A robot arm starts at this housing, which stands on a flat plate and holds the first joint's motor unit. From the plate, the joint's seam is at 110.5 mm. The unit's 112 mm spigot enters 12 mm deep and has sixteen radial M3 threads, 4.6 mm behind the seam and 20° apart from 30° to 330°. Behind the spigot the unit is 108 mm across for another 12 mm, screw heads included, then 91 mm, and ends 84 mm from the seam. A plastic band of 118 mm bore and 18 mm width straddles the seam. The plate has four M8 threads at 75 mm radius, at 84°, 150°, 210° and 276°. An M20 x 1.5 power connector, an M12 x 1 data connector and an M4 earth screw must face sideways, toward 0°. The foot sees 240 Nm of bending and 176 Nm of twist. Twenty a year, painted surroundings, dry room.

A barrel, a wide foot and a connector box in one hollow piece suit a sand casting round one core. I use A356 in T6. The barrel is about 120 mm across with a 3.9 mm wall, and 3 mm is left round the joint's seat. Even there bending gives only 240 / (π x 0.0575² x 0.003) = 7.7 MPa, so stress doesn't set the wall.

The foot spreads to 172 mm to take the M8 screws outside the barrel, with 9 mm of metal under their heads. The box stands 85 mm from the axis and is 64 mm high, with 1.5° of draft. Its outer face is milled flat for the connectors.

The mouth is milled to a 112 mm seat, 12 mm deep, behind which a 109 mm collar clears the motor unit. A recess takes the band, and the M3 heads are sunk beneath it. About 26 mm stays free behind the unit for leads.

The model, in build123d:

```python
"""Arm base."""

import math
from dataclasses import dataclass
from typing import NamedTuple
from build123d import *

LEAD_IN = 0.5
PITCH = {1.6: 0.35, 2: 0.4, 2.5: 0.45, 3: 0.5, 4: 0.7, 5: 0.8, 6: 1, 8: 1.25, 10: 1.5, 12: 1, 20: 1.5}  # the last two are the connectors' fine threads
CLEAR = {1.6: 1.8, 2: 2.2, 2.5: 2.7, 3: 3.2, 4: 4.3, 5: 5.5, 6: 6.6, 8: 9, 10: 11}
SUNK_HEAD = 2.24  # ISO 10642, in diameters
BASE_LENGTH = 110.5
LINK_R, LINK_WALL, SEAM_GAP = 60, 3.6, 0.5
RING_WIDE = 18
RING_SEAT_R = 59
SEAT_DEPTH, COLLAR_DEPTH, COLLAR_BORE = 12, 16, 109
RADIAL_AT, RADIAL_ANGLES = 4.6, range(30, 331, 20)  # the gap in the circle clocks the motor unit
BASE_R, BASE_FLANGE, BASE_BLEND, BASE_BOLT_R, BASE_BOLT_ANGLES = 86, 10, 22, 75, (84, 150, 210, 276)
BOX_X, BOX_Y, BOX_HIGH = (28, 85), (-56, 78), 64
POWER_AT, DATA_AT, EARTH_AT = (50, 36), (-12, 26), (-40, 44)  # y, z on the connector face
SHIELD_SPIGOT = 5
SHIELD_RIM = 1.2
ENCODER_LONG = 4.5
CARRIER_LONG = 3.5
CARRIER_FLOOR = 1.2
CARRIER_PLAY = 0.4
FOOT_GAP = 0.5


@dataclass(frozen=True)
class Cartridge:
    """One size of joint. The seam is z = 0, the output lies above it and the motor below."""
    family: str  # names the pieces that sizes share
    name: str
    spigot: float  # diameters: the fit in the housing, the body behind it, the output
    body: float
    output: float
    output_top: float
    bearing: tuple  # cross-roller: bore, outside, width
    lip: float
    pilot: float
    flange: float
    body_screws: tuple  # thread, circle, count
    hub_bore: float
    clamp_thick: float
    clamp_screws: tuple
    gear_d: float
    cup_d: float
    boss_d: float
    spline: tuple  # z of the circular spline's faces
    spline_screws: tuple
    sensor_d: float
    sensor: tuple  # z of the torque sensor's faces
    windows: tuple  # inner radius, outer radius, spoke width, corner
    rim_screws: tuple
    hub_screws: tuple
    web: float
    wall: float
    stator: tuple  # outside, bore, length
    rotor_bore: float
    brake: tuple  # outside, length
    stack_screws: tuple
    board_d: float
    notches: tuple  # angles between which the board carrier's skirt is open for the motor's lead

    bearing_z = property(lambda s: -s.lip - s.bearing[2])
    split_z = property(lambda s: s.bearing_z - s.pilot)
    flange_z = property(lambda s: s.split_z - s.flange)
    web_z = property(lambda s: s.spline[0] - s.web)
    step_z = property(lambda s: s.web_z - s.wall + 1)
    stator_z = property(lambda s: s.web_z - 0.5 - s.stator[2])
    end_z = property(lambda s: s.stator_z - 0.3 - SHIELD_SPIGOT)
    shield_z = property(lambda s: s.end_z - SHIELD_RIM)
    brake_z = property(lambda s: s.shield_z - s.brake[1])
    encoder_z = property(lambda s: s.brake_z - ENCODER_LONG)
    board_z = property(lambda s: s.encoder_z - CARRIER_LONG)
    lead_r = property(lambda s: s.brake[0] / 2 + 1.8)
    floor_z = property(lambda s: s.encoder_z - CARRIER_FLOOR)
    foot_z = property(lambda s: s.shield_z - FOOT_GAP)
    skirt = property(lambda s: ((s.brake[0] + CARRIER_PLAY) / 2, s.board_d / 2 - 1))  # inner and outer radius
    post_d = property(lambda s: 2 * s.stack_screws[0] + 0.6)


SHOULDER = Cartridge("Joint", "Shoulder", spigot=112, body=108, output=112, output_top=12, bearing=(80, 96, 8), lip=7.5, pilot=2, flange=3.5, body_screws=(3, 102, 12),
                     hub_bore=64, clamp_thick=3, clamp_screws=(3, 74, 12), gear_d=85, cup_d=62, boss_d=40, spline=(-29, -23), spline_screws=(4, 75, 8),
                     sensor_d=84, sensor=(2, 8), windows=(21, 33, 9, 3.5), rim_screws=(4, 75, 8), hub_screws=(6, 30, 8), web=8, wall=3,
                     stator=(85, 53, 19.5), rotor_bore=30, brake=(52, 8.5), stack_screws=(2.5, 46, 3), board_d=64, notches=((82, 128),))
ON_FLOOR = (Align.CENTER, Align.CENTER, Align.MIN)
HANGING = (Align.CENTER, Align.CENTER, Align.MAX)


class Holes(NamedTuple):
    """Holes of one kind. Each place lies on the work with its z pointing out."""
    at: list
    d: float
    depth: float
    tap: float = 0  # depth of the thread
    sink: float = 0  # diameter of the countersink
    spot: tuple = ()  # diameter and height of the counterbore above the place
    ream: bool = False


def tapped(at, d, depth):
    return Holes(at, d, depth + 2 * PITCH[d], tap=depth)


def sunk(at, d, depth, spot=0):
    return Holes(at, CLEAR[d], depth, sink=SUNK_HEAD * d, spot=(math.ceil(SUNK_HEAD * d * 10) / 10, spot) if spot else ())


def facing(point, way):
    return Location(Plane(point, z_dir=way))


def around(radius, z, angles):
    """Places on a barrel, looking outward."""
    return [Rot(0, 0, angle) * Pos(radius, 0, z) * Rot(0, 90, 0) for angle in angles]


def within(frame, places):
    return [frame * at for at in places]


def drill(*kinds):
    """Cuts the holes into the part that is being built."""
    for h in kinds:
        r, core = h.d / 2, (h.d - PITCH[h.d]) / 2 if h.tap else h.d / 2
        mouth = max(h.sink / 2, r)
        top = [(0, h.spot[1]), (h.spot[0] / 2, h.spot[1]), (h.spot[0] / 2, 0)] if h.spot else [(0, 0.3), (mouth, 0.3)]
        wall = [(mouth, 0), (r, r - mouth)] if h.sink else [(r, 0)]
        wall += [(r, -h.tap), (core, -h.tap)] if h.tap else []
        tool = Solid.revolve(Face(Wire.make_polygon([(x, 0, z) for x, z in (*top, *wall, (core, -h.depth), (0, -h.depth - 0.6 * core))])), 360, Axis.Z)
        with Locations(*h.at):
            add(tool, mode=Mode.SUBTRACT)


def chamfered(profile):
    """The corners of a profile; a third number breaks that corner."""
    out = []
    for before, here, after in zip([profile[-1], *profile], profile, [*profile[1:], profile[0]]):
        for near in (before, after) if len(here) > 2 else (None,):
            share = here[2] / math.dist(here[:2], near[:2]) if near else 0
            out.append(tuple(a + (b - a) * share for a, b in zip(here[:2], near or here)))
    return [p for p, q in zip(out, [*out[1:], out[0]]) if math.dist(p, q) > 1e-6]


def turn(profile, mode=Mode.ADD):
    """Revolves a profile of (radius, z) about z."""
    with BuildSketch(Plane.XZ) as half:
        Polygon(*chamfered(profile), align=None)
    revolve(half.sketch, Axis.Z, mode=mode)


def sleeve(bore, outside, z0, z1, edge=0):
    """The profile of a plain ring or disc."""
    return [(r, z, edge) if edge and r else (r, z) for r, z in ((bore / 2, z0), (outside / 2, z0), (outside / 2, z1), (bore / 2, z1))]


def turned(profile, *holes):
    with BuildPart() as part:
        turn(profile)
        drill(*holes)
    return part.part


def post(at, d, height, mode=Mode.ADD):
    """Cylinders that stand on the places, or hang from them if the height is negative."""
    with Locations(*at):
        Cylinder(d / 2, abs(height), align=ON_FLOOR if height > 0 else HANGING, mode=mode)


def outline(*corners, mode=Mode.ADD):
    """A polygon in the sketch that is being built; a third number rounds that corner."""
    flat = [c[:2] for c in corners]
    clockwise = sum(a[0] * b[1] - a[1] * b[0] for a, b in zip(flat, [*flat[1:], flat[0]])) < 0
    face = Face(Wire.make_polygon(flat[::-1] if clockwise else flat))
    for x, y, radius in (c for c in corners if len(c) > 2):
        face = face.fillet_2d(radius, [face.vertices().sort_by_distance((x, y, 0))[0]])
    add(face, mode=mode)


BASE_MOUTH = Pos(0, 0, BASE_LENGTH)


def machine_mouth(mouth):
    """Face, seat and the recess for the seam ring."""
    post([mouth * Pos(0, 0, -SEAM_GAP)], 2 * LINK_R + 10, 12, Mode.SUBTRACT)
    seat = SHOULDER.spigot / 2
    for profile in (sleeve(2 * RING_SEAT_R, 2 * RING_SEAT_R + 12, -RING_WIDE / 2 - 0.3, 0), [(0, 0), (seat + 2 * LEAD_IN, 0), (seat, -2 * LEAD_IN), (seat, -SEAT_DEPTH), (0, -SEAT_DEPTH)]):
        add(mouth * turned(profile), mode=Mode.SUBTRACT)


def mouth_holes(mouth):
    return sunk(within(mouth, around(RING_SEAT_R - 0.1, -RADIAL_AT, RADIAL_ANGLES)), 3, 3.5)


BASE_BOLTS = [Rot(0, 0, angle) * Pos(BASE_BOLT_R, 0, BASE_FLANGE - 1) for angle in BASE_BOLT_ANGLES]
POWER_PORT, DATA_PORT, EARTH_PORT = (facing((BOX_X[1], *at), (1, 0, 0)) for at in (POWER_AT, DATA_AT, EARTH_AT))


def base_skin(stock=0):
    """Flange, barrel and connector box, drafted from the mounting face."""
    with BuildPart() as part:
        with BuildSketch(Plane.XZ):
            outline((0, -stock), (BASE_R + stock / 20, -stock), (BASE_R - 0.4, BASE_FLANGE - 2, 3), (LINK_R + 1.8, BASE_FLANGE + 6, BASE_BLEND), (LINK_R - stock / 50, BASE_LENGTH + stock), (0, BASE_LENGTH + stock))
        revolve(axis=Axis.Z)
        with BuildSketch(Plane.XY.offset(-stock)):
            with Locations((sum(BOX_X) / 2 + 2, sum(BOX_Y) / 2)):
                RectangleRounded(BOX_X[1] - BOX_X[0] + 3 + stock / 19, BOX_Y[1] - BOX_Y[0] + stock / 19, 9)
        extrude(amount=BOX_HIGH + stock, taper=1.5)
        fillet(part.edges().filter_by_position(Axis.Z, BOX_HIGH - 0.1, BOX_HIGH + 0.1).filter_by(lambda e: math.hypot((e @ 0.5).X, (e @ 0.5).Y) > LINK_R + 2.5), 3)
    return part.part


def base_room(stock=0):
    bore = COLLAR_BORE / 2 - stock
    with BuildPart() as room:
        turn([(0, -5), (LINK_R + 6, -5), (LINK_R + 5, BASE_FLANGE), (LINK_R - 2.3, BASE_FLANGE + 16), (LINK_R - LINK_WALL, BASE_LENGTH - COLLAR_DEPTH), (bore, BASE_LENGTH - COLLAR_DEPTH), (bore, BASE_LENGTH + 5), (0, BASE_LENGTH + 5)])
        with BuildSketch(Plane.XY.offset(-5)):
            with Locations((sum(BOX_X) / 2, sum(BOX_Y) / 2)):
                RectangleRounded(BOX_X[1] - BOX_X[0] - 9, BOX_Y[1] - BOX_Y[0] - 8, 6)
        extrude(amount=BOX_HIGH + 1, taper=1.5)
    return room.part


def base_holes():
    return [mouth_holes(BASE_MOUTH), Holes(BASE_BOLTS, CLEAR[8], BASE_FLANGE, spot=(15, 13)), tapped([POWER_PORT], 20, 12), tapped([DATA_PORT], 12, 10), tapped([EARTH_PORT], 4, 8)]


with BuildPart() as part:
    add(base_skin())
    split(bisect_by=Plane.YZ.offset(BOX_X[1]), keep=Keep.BOTTOM)
    add(base_room(), mode=Mode.SUBTRACT)
    machine_mouth(BASE_MOUTH)
    drill(*base_holes())

result = part.part
```
